The keypad panel on top of a robotic mower sits over a dry well in the roof, and hose water must not get in. I need the seal between panel and roof, 30,000 a year.

Measure x from the panel's front edge and y from the centreline. The panel is 84.5 mm long, 114 mm wide in front and 168 mm at the rear, with 5 mm corner radii. Its rim is 2 mm wide at the foot and stands 1.35 mm above the flat roof when its four screws are tight. The well's mouth runs from x 10 to 78, 100 mm wide in front and 140 mm at the rear. Panel and roof are thin plastic and must not bow. Sun and frost reach the outer edge.

Thin plastic on both sides calls for a soft seal, so I choose closed-cell EPDM foam, which also stands weather. Sheet of 2 mm squeezed into the 1.35 mm gap gives up a third of its thickness, enough to close on small unevenness without much force.

The ring follows the panel's outline, 0.2 mm inside it so that it does not show. It is 5 mm wide. The roof's land is narrowest behind the well, a little over 6 mm, so the ring still lies wholly on it. The rim presses only the outer 1.8 mm; the rest makes the ring easier to lay flat. Corners are 5 mm outside and 3 mm inside.

It is flat and has no screw holes, since the screws stand inside it, so a steel-rule die cuts it from sheet in one stroke.

CAD program (CadQuery, mm):

```python
"""Panel gasket. The panel's front edge is at x = 199 here, and the roof at z = 0."""

import cadquery as cq


def both(half):
    """A symmetric outline from the corners (x, y) of its +y half."""
    return [*half, *((x, -y) for x, y in reversed(half) if y)]


FOAM = 2
PANEL = [(199, 57), (283.5, 84)]
PANEL_SEAL = (0.2, 5.2)


def plate(corners, radius, inset):
    """A foam plate: the polygon drawn in by inset, with rounded corners."""
    return (
        cq.Workplane("XY")
        .polyline(corners)
        .close()
        .offset2D(-inset)
        .extrude(FOAM)
        .edges("|Z")
        .fillet(radius)
    )


outer, inner = PANEL_SEAL
gasket = plate(both(PANEL), 5, outer).cut(plate(both(PANEL), 3, inner))

result = gasket
```
